The deck closes the body tub of a toy walking robot and carries its circuit board and dome. Datum: deck underside; x rearward, y sideways, z up; mm.

1. Dome, 1.5 wall, stands on the edge. Its outline passes (-43.5, 0), (-40, ±19), (-29, ±39), (-10, ±49.6), (10, ±46), (28, ±32.5), (44, ±16), (51, 0). Two M2 screws at (0.5, ±45), opened often, each in a recess of the dome that takes up 10 of width and reaches in to y ±40.
2. Tub: four 2.2 tapping screws cross the underside at (-29.8, ±27.6) and (10.1, ±26.1), tops leaning 7.5° rearward. Inner walls at x -35.7 and y ±27.4 can locate the deck.
3. Two moving rods below, outer faces at y ±23, centrelines 6.6 to 9.5 down at x -15, must not drift outward over 1.
4. Board underside at z 4.4; 2.2 tapping screws at (-13, ±33.5) and (-3.7, ±12), their points 0.5 and 2.2 below the deck's underside.
5. Openings: switch 8.5 × 3.7 at (-1, 35); plug 4.5 × 5.9 at (16.8, 0); sound from below.
6. 30 N hand load on the dome. 30,000 a year.

The deck joins many small interfaces in one plane, so I mould it in ABS as a 1.6 mm plate with everything grown from it.

- A lip 2 mm high, set in 2.3 mm, centres the dome with 0.8 mm to its wall. It stops short of the dome screws.
- The tub's screws lean 7.5° to the plate, so each gets a seat tilted to suit and a 2.7 mm hole.
- The often-opened M2 screws get heat-set inserts. They go in from below against a shoulder, so tightening pulls them home.
- Board bosses, 4.8 mm across, rise to 4.4 mm and reach below the plate to cover the screw points.
- A peg at the front and a 9 mm finger each side locate the deck in the tub. The fingers' inner faces stand about 0.6 mm outside the rods and keep them in place.
- Two 12 by 5 mm slots in the overhang outside the tub admit sound.

The part in CadQuery (millimetres):

```python
"""Deck."""

import math
import cadquery as cq

DRAFT, LEAD_IN = 0.6, 0.3
PILOT_D = 1.7  # for tapping screws 2.2
CLEAR_D = 2.4  # for tapping screws 2.2 and M2
INSERT_D, INSERT_L = 3, 3  # heat-set inserts M2
DECK_HEIGHT, DECK_TILT = 39.4, 7.5
FRONT_POST = (-29.5, 27.6)  # both posts are given in the tub's level frame, to which the deck is tilted
REAR_POST = (10, 26.1)
RIM = [(-43.5, 0), (-40, 19), (-29, 39), (-10, 49.6), (10, 46), (28, 32.5), (44, 16), (51, 0)]
DECK_T, LIP_H, LIP_INSET, LIP_T = 1.6, 2, 2.3, 1.2
DOME_SCREW, SCALLOP_D, INSERT_SEAT = (0.5, 45), 7.4, -0.4
DECK_SEAT = 1.6  # from the underside to the seat, along the tub's screws, which lean to the deck
DECK_PEG = (-34.2, 0)  # locates the deck in the tub
FINGER, FINGER_SIZE = (-15, 25.35), (1.4, 3.6, 9)  # one each side locates the deck and keeps the rod on its pin
BOARD_UNDER = 4.4
BOARD_SCREW, BOSS_D = (-13, 33.5), 4.8
BOARD_RESTS = [(-35.5, 0), (36, 0)]
HOLDER_X = -3.7
HOLDER_SCREW_Y = 12
SWITCH = (-1, 35)
SWITCH_SIZE = (8.5, 3.7, 3.5)
LEAD_SLOT, LEAD_SLOT_SIZE = (16.8, 0), (6, 7.5)  # passes the motor's plug through deck and board
SOUND_PORT, SOUND_PORT_SIZE, SOUND_PORT_TURN = (-21.5, 35.6), (12, 5), 35  # lets a clap in under the dome
DECK_ON_BODY = cq.Location((0, 0, DECK_HEIGHT), (0, 1, 0), -DECK_TILT)


def both(point):
    return [(point[0], -point[1]), (point[0], point[1])]


def deck_over(x):
    return DECK_HEIGHT + x * math.tan(math.radians(DECK_TILT))


def post(d, start, end, at=(0, 0), draft=DRAFT):
    """A round boss or core pin, d across at its root (start), narrowing toward its end."""
    height = abs(end - start)
    tip = d / 2 - height * math.tan(math.radians(draft))
    cone = cq.Solid.makeCone(d / 2, tip, height, cq.Vector(*at, start), cq.Vector(0, 0, end - start))
    return cq.Workplane(obj=cone)


def pin(d, start, end, at=(0, 0)):
    return cq.Workplane(origin=(*at, start)).circle(d / 2).extrude(end - start)


def bore(d, mouth, floor, at=(0, 0), draft=DRAFT):
    """A cored hole with a lead-in at its mouth."""
    lead_in_end = mouth + math.copysign(2 * LEAD_IN, floor - mouth)
    return post(d, mouth, floor, at, draft).union(post(d + 2 * LEAD_IN, mouth, lead_in_end, at, draft=45))


def pilot(mouth, floor, at, d=PILOT_D):
    """Cored hole for a tapping screw."""
    return bore(d + 0.06, mouth, floor, at, DRAFT)


def rim(z, height, inset=0.0):
    """A plate with the egg outline of deck and dome, so far inside their edge."""
    outline = [cq.Vector(x, y, 0) for x, y in RIM + [(x, -y) for x, y in RIM[-2:0:-1]]]
    edge = cq.Edge.makeSpline(outline, periodic=True)
    points = [
        edge.positionAt(k / 28) + edge.tangentAt(k / 28).cross(cq.Vector(0, 0, 1)) * inset
        for k in range(28)
    ]
    return (
        cq.Workplane(origin=(0, 0, z))
        .spline(points, periodic=True, parameters=list(range(29)), makeWire=True)
        .extrude(height)
    )


DECK_SCREWS = [
    DECK_ON_BODY.inverse * cq.Location((x, y, deck_over(x) + DECK_SEAT))
    for at in (FRONT_POST, REAR_POST)
    for x, y in both(at)
]
BOARD_SCREWS, HOLDER_SCREWS = both(BOARD_SCREW), both((HOLDER_X, HOLDER_SCREW_Y))

# lip that centres the dome
lip = (
    rim(DECK_T, LIP_H, LIP_INSET)
    .cut(rim(DECK_T, LIP_H, LIP_INSET + LIP_T))
    .cut(
        cq.Workplane(origin=(0, 0, DECK_T))
        .pushPoints(both(DOME_SCREW))
        .rect(SCALLOP_D + 5, 12)
        .extrude(LIP_H)
    )
)
deck = rim(0, DECK_T).union(lip)

for seat in DECK_SCREWS:
    x, y, _ = seat.toTuple()[0]
    deck = (
        deck.union(cq.Workplane(obj=post(5.8, -1, 0, draft=math.degrees(math.atan(0.3))).val().moved(seat)))
        .cut(cq.Workplane(obj=cq.Solid.makeCone(2.6, 2.9, 1).moved(seat)))
        .cut(pin(CLEAR_D + 0.3, -1, 3, (x - 0.1, y)))
    )

for screws, foot in ((BOARD_SCREWS, -1), (HOLDER_SCREWS, -2.8)):  # long enough to hide the screws' points
    for at in screws:
        deck = deck.union(pin(BOSS_D, foot, BOARD_UNDER, at)).cut(pilot(BOARD_UNDER, foot, at))

for at in BOARD_RESTS:
    deck = deck.union(post(2.4, DECK_T, BOARD_UNDER, at))

deck = deck.union(pin(2.6, 0, -1.6, DECK_PEG).edges("<Z").chamfer(LEAD_IN))

finger = cq.Sketch().rect(*FINGER_SIZE[:2]).vertices().fillet(0.5)
for at in both(FINGER):
    deck = deck.union(
        cq.Workplane(origin=(*at, 0))
        .transformed(rotate=(180, 0, 0))
        .placeSketch(finger)
        .extrude(FINGER_SIZE[2], taper=DRAFT)
    )

for at in both(DOME_SCREW):  # the inserts are melted in from below, so the screws draw them against a shoulder
    deck = (
        deck.union(post(2 * INSERT_D, 0, INSERT_SEAT - INSERT_L, at))
        .cut(pin(INSERT_D, INSERT_SEAT - INSERT_L, INSERT_SEAT, at))
        .cut(pin(CLEAR_D, -1, DECK_T, at))
    )

# window that backs the switch, lead slot, sound ports
deck = deck.cut(
    cq.Workplane(origin=(*SWITCH, 0)).rect(SWITCH_SIZE[0] + 0.5, SWITCH_SIZE[1] + 0.5).extrude(DECK_T)
).cut(
    cq.Workplane(origin=(*LEAD_SLOT, 0)).rect(*LEAD_SLOT_SIZE).extrude(DECK_T).edges("|Z").fillet(1)
)
for at, turn in zip(both(SOUND_PORT), (180 - SOUND_PORT_TURN, SOUND_PORT_TURN)):
    deck = deck.cut(cq.Workplane(origin=(*at, 0)).slot2D(*SOUND_PORT_SIZE, turn).extrude(DECK_T))

result = deck
```
